- This is the upright left ear of a toy bulldog: large, open to the front, and the first thing that a child grabs or that hits the floor in a fall.
- It must take a brief 90 N pull straight out, and bend without hurting anyone.
- Datum: the middle of a slot in the head, at the outer skin. The slot is 14.2 x 4.2 mm, through a 2 mm wall.
- Inside the head a rib runs along each long side of the slot, 4.4 mm from its middle. The ribs' inner edges lie 4.8 mm under the skin, and there is free room for 8 mm more.
- The head is rounded there, at roughly 50 mm radius, and the ear should sit on it without a gap.
- Room: 60 mm up from the datum, 60 mm across; it may reach 20 mm down round the head.
- 100,000 a year, indoors.

An ear that is grabbed and dropped on should be soft, so it is moulded in TPE. It is a scoop about 46 mm wide that stands 47 mm above the slot. The wall is 3.6 mm with a fully round rim, so there is no thin edge round the scoop to tear or to cut a finger. Only its floor thins out, to about 1 mm at the front edge, where it is soft and lies on the head. Its foot is cut to the head's own surface.

Soft material would pull out of a snap fit, so the ear has a plain tenon, 14 x 4 mm, that slips through the slot. Two holes cross it for 2 mm steel pins, pressed in from inside the head. The pins lie across both ribs and pass the pull to them. The holes are moulded at 1.8 mm to grip the pins.

Beside the holes 41.6 mm² is left, so 90 N makes 2.2 MPa. Behind them the tenon runs on for 4.3 mm against tearing out, and its end corners are cut off to find the slot.

The model, in build123d:

```python
"""Left ear."""

import functools
import math
from collections import namedtuple
from build123d import *

SIDE = Plane.XZ.location
LEFT, RIGHT = 1, -1
SIDES = (LEFT, RIGHT)
DRAFT = 0.6
FAR = 60
SLOPE = math.tan(math.radians(DRAFT))
Lobe = namedtuple("Lobe", "x y length height width tilt full taper", defaults=(0, (2, 2, 2), (0, 0, 0)))
CRANIUM = Lobe(-46, 116, (47, 47.5), 53.5, 51, 0, (2.2, 2.15, 2.15), (-0.07, -0.03, -0.06))
MUZZLE = Lobe(-83, 107, (24, 24), 32, 36, 0, (2.5, 2.5, 2.4), (0, 0.09, -0.16))
EAR = Lobe(0, 0, (54, 54), 23.5, 11.5, 0, (2.1, 2.1, 2.3), (-0.1, -0.12, 0))
HEAD = (CRANIUM, MUZZLE)
PIN = 2.0
EAR_AT = Plane((-38.5, 149.5, 28.7), (0.155, 0.846, 0.511), (0.981, -0.193, 0.022))
EAR_WALL, EAR_FLOOR = 3.6, 55
EAR_TENON, EAR_TENON_Z, EAR_TENON_LENGTH = 14, (5, 9), 11
EAR_SEAT = 4.8
EAR_PIN_PITCH = 7


def polar(radius, angle, about=(0, 0)):
    return about[0] + radius * math.cos(math.radians(angle)), about[1] + radius * math.sin(math.radians(angle))


def block(xs, ys, zs, plane=Plane.XY):
    return plane * Solid.make_box(*(abs(b - a) for a, b in (xs, ys, zs)), Plane((min(xs), min(ys), min(zs))))


PLAN = Plane((0, 0, 0), (1, 0, 0), (0, 1, 0))  # the view from above: its z is the height


def gauge(lobe, x, y, z):
    """Under 1 inside the lobe, over 1 outside."""
    c, s = polar(1, lobe.tilt)
    u, v = (x - lobe.x) * c + (y - lobe.y) * s, ((y - lobe.y) * c - (x - lobe.x) * s) / lobe.height
    run, along, across = 2 * u / sum(lobe.length), lobe.full[u > 0], lobe.full[2]
    w = z / lobe.width / math.exp(lobe.taper[1] * run + lobe.taper[2] * v)
    girth = (abs(v / math.exp(lobe.taper[0] * run)) ** across + abs(w) ** across) ** (1 / across)
    return max(0.01, (abs(u / lobe.length[u > 0]) ** along + girth ** along) ** (1 / along))


def on_skin(lobes, origin, way, blend=60):
    """Where a ray from inside meets the blended lobes, and the normal there."""
    def level(x, y, z):
        return sum(gauge(lobe, x, y, z) ** -blend for lobe in lobes)
    (ox, oy, oz), (dx, dy, dz), near, far = origin, way.normalized(), 0, 2 * FAR
    while far - near > 1e-5:
        t = (near + far) / 2
        x, y, z = ox + t * dx, oy + t * dy, oz + t * dz
        near, far = (t, far) if level(x, y, z) > 1 else (near, t)
    slope = [level(x - i, y - j, z - k) - level(x + i, y + j, z + k) for i, j, k in ((0.1, 0, 0), (0, 0.1, 0), (0, 0, 0.1))]
    return Vector(x, y, z), Vector(slope).normalized()


def contour(lobes, rise, inset=0.0, splay=0.0, base=None):
    """A ring round the lobes, inset under their surface: their outline at a rise of 0, their top at 90.
    splay slopes the outline's plane; base (origin, x direction, z direction) gives another plane than the side view's."""
    first = lobes[0]
    middles = [Vector(polar((lobe.length[1] - lobe.length[0]) / 2, lobe.tilt, lobe)) for lobe in lobes]
    plane = Plane(*base) if base else Plane(sum(middles) / len(lobes), (*polar(1, first.tilt), 0), (0, 0, 1))
    top = plane.z_dir if base else middles[0] + Vector(0, 0, first.width) - plane.origin
    axes = [on_skin(lobes[:1], plane.origin, way)[0] - plane.origin for way in (plane.x_dir, plane.y_dir, top)]
    spokes, (flat, up) = 48 if len(lobes) == 1 else 112, polar(1, rise)

    def point(turn):
        c, s = polar(flat, turn)
        at, normal = on_skin(lobes, plane.origin, axes[0] * c + axes[1] * s + axes[2] * up)
        at -= (normal if rise else normal - plane.z_dir * normal.dot(plane.z_dir)) * inset
        at -= Vector(normal.X, normal.Y) * abs(at.Z) * SLOPE * bool(rise)  # draft from the seam
        return at - Vector(0, 0, splay * (at - Vector(first.x, first.y)).dot(plane.x_dir))
    return Vertex(point(0)) if rise == 90 else Wire(Edge.make_spline([point(360 * i / spokes) for i in range(spokes)], periodic=True, parameters=list(range(spokes + 1))))


@functools.cache
def skin(lobes, inset=0.0, splay=0.0, base=None):
    """The half of the lobes over their outline, lofted ring by ring."""
    rings = 24 if len(lobes) == 1 else 60
    return Solid.make_loft([contour(lobes, 90 * k / rings, inset, splay, base) for k in range(rings + 1)])


HEAD_MIDDLE = Vector(CRANIUM.x, CRANIUM.y)
EAR_ROOT = EAR_AT.to_local_coords(on_skin(HEAD, EAR_AT.from_local_coords((0, 0, sum(EAR_TENON_Z) / 2)), EAR_AT.x_dir)[0]).X
EAR_PINS = [(EAR_ROOT - EAR_SEAT - PIN / 2, s * EAR_PIN_PITCH / 2) for s in SIDES]


@functools.cache
def make_left_ear():
    """Along x, its back toward +z: a scoop with a round rim. Its tenon slips through a slot in the head, and is pinned inside.
    Up is +x. The datum, the slot's middle at the outer skin, is at x = EAR_ROOT (6.6), y = 0, z = 7."""
    crown, middle, half, rises = EAR_AT.to_local_coords(skin(HEAD, -0.03)), EAR_AT.to_local_coords(HEAD_MIDDLE), EAR_TENON / 2, range(0, 91, 5)
    rim = [contour((EAR,), 0, EAR_WALL / 2 + across).translate((0, 0, -out)) for across, out in (polar(EAR_WALL / 2, angle) for angle in range(30, 180, 30))]
    with BuildPart() as tenon:
        with BuildSketch(Plane.XY.offset(EAR_TENON_Z[0])):
            tip, root = EAR_ROOT - EAR_TENON_LENGTH, EAR_ROOT + 1.5
            Polygon((tip, 1.5 - half), (tip + 2, -half), (root, -half), (root, half), (tip + 2, half), (tip, half - 1.5), align=None)
            with Locations(EAR_PINS):
                Circle(PIN / 2 - 0.1, mode=Mode.SUBTRACT)
        extrude(amount=EAR_TENON_Z[1] - EAR_TENON_Z[0])
    with BuildPart() as ear:
        add(Solid.make_loft([*(contour((EAR,), rise, EAR_WALL) for rise in rises[::-1]), *rim, *(contour((EAR,), rise) for rise in rises)]))
        add(skin((EAR,), EAR_WALL / 2) & Solid.make_sphere(EAR_FLOOR, Plane((middle.X, middle.Y, EAR.width), z_dir=(0, 1, 0), x_dir=(-1, 0, 0))))
        add([crown, block((-FAR, -10), (-FAR, FAR), (-5, FAR))], mode=Mode.SUBTRACT)
        add(tenon.part)
    return ear.part


def level(x, y, z=0.0):
    """A place with its z pointing up."""
    return SIDE * Pos(x, y, z) * PLAN.location


result = make_left_ear()
```
